- Closes the battery bay in a toy robot's back. By IEC 62115 it opens only with a tool, and its screw must stay with it.
- Seen from behind: sideways from the bay's centre line, up from its lower edge, depth from the rim.
- Bay: 45 mm wide, 55.5 mm high, with a flat rim round it, 2.5 mm wide above, below and on the right. The cells lie about 0.8 mm below the rim.
- Left: a fixed bar begins 22.8 mm out. Under it are two openings, 6 mm wide, 1.4 mm high and 1.8 mm deep, centred 6 and 50 mm up.
- Right: a boss 29 mm out and 30 mm up, with its top 4 mm below the rim and an M2.5 nut inside, 6 mm below the rim.
- Screw: M2.5 by 10, threaded over its last 3.7 mm and necked to 1.8 mm above.
- Parents' thumbs must find a grip.
- 200,000 a year, mirror-silver.

Two tabs and one screw are enough. The tabs are 5.6 mm wide and 1.25 mm thick and reach 1.6 mm under the bar, so the door is laid on the rim a little to the right and then slid under the bar. The plate is 1.6 mm ABS, 47.4 by 60.3 mm, and rests 2.4 mm on the rim on the three other sides. The cells don't touch it, so it needs no ribs.

An ear carries the screw. The hole through the plate is 2.1 mm, between the 1.8 mm neck and the 2.5 mm thread: the screw is driven through once and then hangs by its neck. Below the plate a 4 mm tube reaches down to the boss. When the screw is loosened, its 3.7 mm of thread draws back into this tube and no longer catches as the door slides out.

Five ridges, 0.6 mm high, give the thumb its grip. Everything draws in one direction, without slides, and the outside is metallised.

The model, in FreeCAD:

```python
"""Battery door, seen from behind. z = 0 is the rim, with z outward; y = 0 is 6 mm below the bay's lower edge.
BAY_RIM and DOOR_BOSS are heights above a plane in the torso, 31.3 mm under the rim."""

import FreeCAD as App
import Part
from FreeCAD import Vector
from math import radians, sqrt, tan

WALL = 1.6
DRAFT = 1.5
PILOT = 2.1
SCREW_HOLE = 2.8
BOSS_D = 5.5
BAY_X = 22.5
BAY_LOW = 6
BAY_HIGH = 61.5
BAY_RIM = 31.3
DOOR_TABS, DOOR_SCREW, DOOR_BOSS = (12, 56), (29, 36), 27.3


def contour(x0, x1, y0, y1, z, by=0.0, r=0.0):
    """A rectangle at height z, moved in by so much, with its corners rounded by r before the move."""
    x0, x1, y0, y1 = x0 + by, x1 - by, y0 + by, y1 - by
    if not r:
        return Part.makePolygon([Vector(x0, y0, z), Vector(x1, y0, z), Vector(x1, y1, z), Vector(x0, y1, z), Vector(x0, y0, z)])
    r -= by
    m = r * (1 - sqrt(0.5))
    turns = [
        [Vector(x0, y0 + r, z), Vector(x0 + m, y0 + m, z), Vector(x0 + r, y0, z)],
        [Vector(x1 - r, y0, z), Vector(x1 - m, y0 + m, z), Vector(x1, y0 + r, z)],
        [Vector(x1, y1 - r, z), Vector(x1 - m, y1 - m, z), Vector(x1 - r, y1, z)],
        [Vector(x0 + r, y1, z), Vector(x0 + m, y1 - m, z), Vector(x0, y1 - r, z)],
    ]
    edges = []
    for turn, following in zip(turns, turns[1:] + turns[:1]):
        edges.append(Part.Arc(*turn).toShape())
        edges.append(Part.LineSegment(turn[-1], following[0]).toShape())
    return Part.Wire(edges)


def plate(x0, x1, y0, y1, top, bevel, r=0.0, base=0.0):
    """A drafted block with a bevel (rise, run) round its top."""
    rise, run = bevel
    taper = (top - rise - base) * tan(radians(DRAFT))
    wires = [
        contour(x0, x1, y0, y1, base, 0, r),
        contour(x0, x1, y0, y1, top - rise, taper, r),
        contour(x0, x1, y0, y1, top, taper + run, r),
    ]
    return Part.makeLoft(wires, True, True)


def post(at, d, start, end, draft):
    """A round boss, pin or hole, d across at z = start and narrowing toward z = end (widening, if draft is negative)."""
    far = d / 2 - abs(end - start) * tan(radians(draft))
    return Part.makeCone(d / 2, far, abs(end - start), Vector(*at, start), Vector(0, 0, end - start))


door = plate(-BAY_X, BAY_X + 2.4, BAY_LOW - 2.4, BAY_HIGH + 2.4, WALL, (0.5, 0.5), 2)
features = [plate(BAY_X - 2, DOOR_SCREW[0] + 3.6, DOOR_SCREW[1] - 3.6, DOOR_SCREW[1] + 3.6, WALL, (0.5, 0.5), 3)]
for y in DOOR_TABS:
    features.append(plate(-BAY_X - 1.9, -BAY_X + 2, y - 2.8, y + 2.8, 1.25, (0.3, 0.3)))
for x in (-6, -3, 0, 3, 6):  # thumb grip
    features.append(plate(x - 0.7, x + 0.7, 26, 42, WALL + 0.6, (0.4, 0.4), base=1))
features.append(post(DOOR_SCREW, BOSS_D, 0, DOOR_BOSS - BAY_RIM, draft=1))  # the loosened screw's thread draws back into this tube
door = door.multiFuse(features).removeSplitter()
door = door.cut(post(DOOR_SCREW, SCREW_HOLE, 0, DOOR_BOSS - BAY_RIM, draft=-1))
door = door.cut(Part.makeCylinder(PILOT / 2, WALL, Vector(*DOOR_SCREW, 0)))  # the screw is driven through once, and then hangs by its neck

result = door.removeSplitter()
Part.show(result)
```
